This is the detachable right panel of a tailless 2 m aircraft, 4,000 a year: 28 N of lift at 4 g, centred 335 mm from the root, a stall that must leave the outer control surface working, and rough handling in a car. From the root's leading edge (x aft, y outboard), the body's section is 424 mm long, and the winglet's, at y = 747, runs from x = 451 to 678. The panel takes a joiner sleeve, 16 mm across and 265 long, at x = 258; lock tongues of 20 × 4 mm, 30 deep, at x = 88 and 323; a plug of 12 × 5.5 mm at x = 222; an 8 × 6 mm carbon spar from (286, 70) to (553, 697); a winglet lock and a 4 mm pin at x = 547 and 606; an elevon hinged by 18 mm tape at 80% of the chord from y = 185 to 730; and a 23 × 12 × 27 mm servo driving it at y = 510.

Bead foam, steam moulded, gives the wing's shape and every seat at once; the carbon carries the bending. Past the joiner's end the outer panel lifts about 16 N, 223 mm further out, so the spar sees 3.6 N m / 34 mm³ = 105 MPa, which it bears easily.

The section is 11% thick and reflexed at the rear, because no tail balances it. The tip is turned down by 1°, which relieves it, but that alone does not make the root stall first: a tapered wing swept by 28° works its outer part hardest. Twenty small vanes at 21% of the chord stir the flow ahead of the elevon. They are 3.4 mm wide, so that the beads fill them, as is the trailing edge. Whether they keep the elevon working through the stall is still open: a prototype must be stalled at a safe height before the mould is made.

Sleeve, spar and servo lead drop into channels open below, where the air minds a seam least. The servo lies flat in a pocket in the top skin, under a sunk cover, with wells for its arm and rod. The notch for the elevon leaves gaps of 1.5 mm.

The model, in CadQuery:

```python
"""Right wing. X runs aft, y outboard and z up, from an origin on the aircraft's middle plane:
the root's leading edge lies at (262, 165, 0)."""

import math
import cadquery as cq

DRAFT = 2  # pockets in foam
GLUE = 0.1  # play round what is glued into foam
GATE_WIDE, GATE_DEEP = 5, 1  # room in the foam for the gate's mark on a moulding that is glued to it
ROOT_Y, TIP_Y = 165, 912  # its two joints
LEADING = ((262, 0), (713, -13))  # x and z at root and tip
TRAILING = ((686, 0), (940, -9))  # washed out by 1 degree
THICKNESS = 0.11
EDGE = 1.7  # radius of the trailing edges, which the beads must fill
VORTEX_AT, VORTEX_Y, VORTEX_PITCH, VORTEX_COUNT = 0.21, 420, 25, 20  # share of the chord; first one
VORTEX_SIZE, VORTEX_YAW = (12, 3.4, 2.2), 15  # wide enough for the beads
HINGE_AT, ELEVON_Y = 0.8, (350, 895)  # share of the chord; ends of the hinge
HINGE_GAP = 1.5
END_GAP = 1.5
TAPE_WIDE, TAPE_THICK, TAPE_SUNK = 18, 0.1, 0.35
SERVO_X, LINK_Y = 690, 675
BALL_WIDE = 5
COVER_SUNK = 1.7
COVER = ((-44, -40), (13, -40), (35, 12), (-18, 12))  # swept like the wing
SERVO_LONG, SERVO_THICK, SERVO_UP, SERVO_DOWN, SERVO_AXIS = 22.8, 12.2, 6.8, 15.9, 6.1
SERVO_EARS = 32.3
EAR_THICK = 2.5
ARM_TOP = 15.5
JOINER_X = 520
SLEEVE_D = 16
SLEEVE_LONG = 265
SPAR_D, SPAR_FROM, SPAR_TO = 8, (548, 235), (815, 862)
ROOT_LOCKS, TIP_LOCK = (350, 585), (809, -5)  # x of each; x and z
TIP_PIN, TIP_PIN_D, TIP_PIN_IN, TIP_PIN_OUT = (868, -8.5), 4, 18, 22  # x and z; glued length in the winglet, free length
TONGUE_WIDE = 20
TONGUE_THICK = 4
TONGUE_IN = 30
LOCK_SCREW = 7
SOCKET_WALL, SOCKET_LONG, SOCKET_PLAY = 2, 20, 0.15
LEAD_X = 484
LEAD_BEND = (490, 456)
LEAD_GROOVE = 5
LEAD_SLOT = 40
LEAD_PLUG = (12, 5.5, 6, 8, 14)


def edge_at(line, y):
    """Point of the leading or trailing edge."""
    (x0, z0), (x1, z1) = line
    f = (y - ROOT_Y) / (TIP_Y - ROOT_Y)
    return cq.Vector(x0 + f * (x1 - x0), y, z0 + f * (z1 - z0))


def fullness(s):
    """Shape of the aerofoil: thickest at 29% of the chord, with both edges round."""
    return 1.45 - 1.15 * s


def camber(s):
    """Share of the half thickness by which the mean line lies above the chord; it is reflexed at the rear."""
    return 0.34 - 0.5 * s * s


def ordinate(s, face, cambered=1):
    """The aerofoil's upper side (1), mean line (0) or lower side (-1) at s of the chord, for a thickness of 1."""
    return math.sqrt(max(s * (1 - s), 0)) * fullness(s) * (face + cambered * camber(s))


def aerofoil(lead, trail, up):
    """A section's outline; up is as long as the section is thick."""
    chord = trail - lead
    spots = [(1 - EDGE / chord.Length) * u * u * (2.2 - 1.2 * u) for u in (k / 18 for k in range(19))]
    halves = [(ordinate(s, 1, 0) ** 4 + s * s * (EDGE / up.Length) ** 4) ** 0.25 for s in spots]
    upper, lower = (
        [lead + chord * s + up * (ordinate(s, 0) + face * half) for s, half in zip(spots, halves)]
        for face in (1, -1)
    )
    sides = [cq.Edge.makeSpline(points, parameters=list(range(19))) for points in (upper, lower)]
    return cq.Wire.assembleEdges([sides[0], cq.Edge.makeThreePointArc(upper[-1], trail, lower[-1]), sides[1]])


def on_chord(s, y, face):
    """Point of the panel's upper (1) or lower (-1) skin at s of the chord."""
    lead, trail = edge_at(LEADING, y), edge_at(TRAILING, y)
    return lead + (trail - lead) * s + cq.Vector(0, 0, THICKNESS * (trail.x - lead.x) * ordinate(s, face))


def on_wing(x, y, face):
    lead, trail = edge_at(LEADING, y).x, edge_at(TRAILING, y).x
    return on_chord((x - lead) / (trail - lead), y, face)


def tangent(x, y):
    """The plane that touches the upper skin there; its x runs aft."""
    aft, out = on_wing(x + 1, y, 1) - on_wing(x - 1, y, 1), on_wing(x, y + 1, 1) - on_wing(x, y - 1, 1)
    return cq.Plane(on_wing(x, y, 1), aft, aft.cross(out))


def wing_skin():
    ends = [(edge_at(LEADING, y), edge_at(TRAILING, y)) for y in (ROOT_Y, TIP_Y)]
    sections = [aerofoil(a, b, cq.Vector(0, 0, THICKNESS * (b.x - a.x))) for a, b in ends]
    return cq.Workplane(obj=cq.Solid.makeLoft(sections, True))


def across(a, b):
    """The plane at a whose z runs to b and whose y points up."""
    return cq.Plane(a, cq.Vector(0, 0, 1).cross(b - a), b - a)


def shifted(plane, d):
    """The plane, moved by d along its normal."""
    return cq.Plane(plane.toWorldCoords((0, 0, d)), plane.xDir, plane.zDir)


HINGE_ENDS = [on_chord(HINGE_AT, y, 1) - cq.Vector(0, 0, TAPE_SUNK - TAPE_THICK / 2) for y in ELEVON_Y]
HINGE_WAY = (HINGE_ENDS[1] - HINGE_ENDS[0]).normalized()
HINGE_LONG = (HINGE_ENDS[1] - HINGE_ENDS[0]).Length
HINGE_PLANE = across(*HINGE_ENDS)  # its x points forward
HINGE_MIDDLE = on_chord(HINGE_AT, sum(ELEVON_Y) / 2, 1)
TAPE_PLANE = shifted(
    cq.Plane(
        (HINGE_ENDS[0] + HINGE_ENDS[1]) * 0.5,
        HINGE_WAY,
        tangent(HINGE_MIDDLE.x, HINGE_MIDDLE.y).xDir.cross(HINGE_WAY),
    ),
    -TAPE_THICK / 2,
)
SERVO_PLANE = tangent(SERVO_X, LINK_Y)
SERVO_Z = -COVER_SUNK - SERVO_THICK / 2  # the output's axis under the skin
SERVO_Y = -BALL_WIDE / 2 - ARM_TOP  # the ears, inboard of the rod
SPAR_ENDS = [on_wing(x, y, -1) + cq.Vector(0, 0, SPAR_D / 2 + 1) for x, y in (SPAR_FROM, SPAR_TO)]
LEAD_WELL = SERVO_PLANE.toWorldCoords((SERVO_AXIS + 5, SERVO_Y - SERVO_DOWN + 4, 0))  # the lead leaves at the output's end
LEAD_WAY = [
    on_wing(x, y, -1) + cq.Vector(0, 0, 5)
    for x, y in ((LEAD_WELL.x, LEAD_WELL.y), LEAD_BEND, (LEAD_X, ROOT_Y + LEAD_SLOT - 2))
]
LOCKS = [
    *(cq.Plane((x, ROOT_Y, 0), (-1, 0, 0), (0, -1, 0)) for x in ROOT_LOCKS),
    cq.Plane((TIP_LOCK[0], TIP_Y, TIP_LOCK[1]), (1, 0, 0), (0, -1, 0)),
]
TIP_PIN_PLANE = cq.Plane((TIP_PIN[0], TIP_Y - TIP_PIN_OUT, TIP_PIN[1]), (1, 0, 0), (0, 1, 0))
SOCKET_OUTSIDE = (TONGUE_WIDE + 2 * (SOCKET_WALL + 2 * SOCKET_PLAY), TONGUE_THICK + 2 * (SOCKET_WALL + 2 * SOCKET_PLAY))


def rounded(wide, high, radius, at):
    """A rectangle with round corners, centred there."""
    return cq.Sketch().push([at]).rect(wide, high).reset().vertices().fillet(radius).reset()


def bore(plane, d, long):
    return cq.Workplane(plane).circle(d / 2).extrude(long)


def block(plane, wide, high, z0, z1):
    return cq.Workplane(shifted(plane, z0)).rect(wide, high).extrude(z1 - z0)


def channel(a, b, wide):
    """A round-topped channel along a to b, open to the underside."""
    return (
        cq.Workplane(across(a, b))
        .moveTo(-wide / 2, 0)
        .threePointArc((0, wide / 2), (wide / 2, 0))
        .lineTo(wide / 2, -30)
        .lineTo(-wide / 2, -30)
        .close()
        .extrude((b - a).Length)
    )


def gate_room(plane):
    """It takes the gate's mark at the plane's origin, whose z runs into the foam."""
    return block(plane, GATE_WIDE, GATE_WIDE, 0, GATE_DEEP)


def socket_seat(lock, out=5):
    wide, high = (size + GLUE for size in SOCKET_OUTSIDE)
    return block(lock, wide, high, -out, SOCKET_LONG).union(gate_room(shifted(lock, SOCKET_LONG)))


def tongue_seat(lock):
    return block(lock, TONGUE_WIDE + GLUE, TONGUE_THICK + GLUE, -TONGUE_IN, 5)


def screw_well(lock):
    """The hole through which a lock's screw goes in."""
    return bore(cq.Plane(lock.toWorldCoords((0, 0, LOCK_SCREW)), lock.xDir, lock.yDir), 6.5, 40)


def joiner_channel():
    return channel(
        cq.Vector(JOINER_X, ROOT_Y - 5, 0), cq.Vector(JOINER_X, ROOT_Y + SLEEVE_LONG + GLUE, 0), SLEEVE_D + GLUE
    )


def wing_channels():
    """What is moulded into a panel from below."""
    rooms = [joiner_channel(), channel(SPAR_ENDS[0] - SPAR_WAY, SPAR_ENDS[1] + SPAR_WAY, SPAR_D + GLUE)]
    for a, b in zip(LEAD_WAY, LEAD_WAY[1:]):
        way = (b - a).normalized() * 3
        rooms.append(channel(a - way, b + way, LEAD_GROOVE))
    wide, thick, _, long, _ = LEAD_PLUG
    rooms.append(block(cq.Plane.XY((LEAD_X, ROOT_Y, 0)), wide + GLUE, 2 * long, -30, thick / 2))  # the seat of the lead's plug
    rooms.append(
        cq.Workplane("XY")
        .workplane(offset=-30)
        .placeSketch(rounded(2 * 5.6, 2 * LEAD_SLOT, 3, (LEAD_X, ROOT_Y)))
        .extrude(30 + thick / 2, taper=DRAFT)
    )
    return rooms


SPAR_WAY = (SPAR_ENDS[1] - SPAR_ENDS[0]).normalized()


def tip_pin_hole():
    return bore(shifted(TIP_PIN_PLANE, -1), TIP_PIN_D + GLUE, TIP_PIN_OUT + TIP_PIN_IN + 1)


def tape_bed():
    return block(TAPE_PLANE, HINGE_LONG - 2, TAPE_WIDE + 0.4, 0, 5)


def vortex_generator():
    long, wide, high = VORTEX_SIZE
    return (
        cq.Workplane("XZ")
        .polyline([(-long / 2, -2), (long / 2, -2), (long / 2 - 0.4, high), (long / 2 - 3, high), (-long / 2, -0.8)])
        .close()
        .extrude(wide / 2, both=True)
    )


def make_right_wing():
    notch = (  # the elevon's notch
        cq.Workplane(shifted(HINGE_PLANE, -END_GAP))
        .center(HINGE_GAP / 2 - 75, 0)
        .rect(150, 100)
        .extrude(HINGE_LONG + 2 * END_GAP)
    )
    wing = wing_skin().cut(notch)
    for room in [tape_bed(), *wing_channels()]:
        wing = wing.cut(room)
    for room in [*map(tongue_seat, LOCKS[:2]), socket_seat(LOCKS[2]), tip_pin_hole(), screw_well(LOCKS[2])]:
        wing = wing.cut(room)

    # The servo lies flat under its cover; beside it are wells for the arm, the rod and the lead
    cover = cq.Workplane(shifted(SERVO_PLANE, -COVER_SUNK)).polyline(COVER).close().offset2D(0.3).extrude(6)
    servo_deep = SERVO_Z - SERVO_THICK / 2
    servo_middle = SERVO_AXIS - SERVO_LONG / 2
    body = (
        cq.Workplane(SERVO_PLANE)
        .center(servo_middle, SERVO_Y + (SERVO_UP - SERVO_DOWN) / 2)
        .rect(SERVO_LONG + 0.3, SERVO_UP + SERVO_DOWN + 0.3)
        .extrude(servo_deep)
    )
    ears = (
        cq.Workplane(SERVO_PLANE)
        .center(servo_middle, SERVO_Y + EAR_THICK / 2)
        .rect(SERVO_EARS + 1, EAR_THICK + 0.6)
        .extrude(servo_deep)
    )
    arm = cq.Workplane(SERVO_PLANE).placeSketch(rounded(28, 18, 2, (0, -3))).extrude(servo_deep)
    rod = cq.Workplane(shifted(SERVO_PLANE, -5)).center(28, 0).slot2D(40, 8).extrude(10)
    lead = (
        cq.Workplane("XY")
        .workplane(offset=LEAD_WELL.z)
        .placeSketch(rounded(13, 7, 1, (LEAD_WELL.x - 1.5, LEAD_WELL.y)))
        .extrude(-50)
    )
    for room in (cover, body, ears, arm, rod, lead):
        wing = wing.cut(room)

    vane = vortex_generator()
    for k in range(VORTEX_COUNT):
        spot = on_chord(VORTEX_AT, VORTEX_Y + k * VORTEX_PITCH, 1)
        wing = wing.union(vane.rotate((0, 0, 0), (0, 0, 1), VORTEX_YAW * (-1) ** k).translate(spot))
    return wing


result = make_right_wing()
```
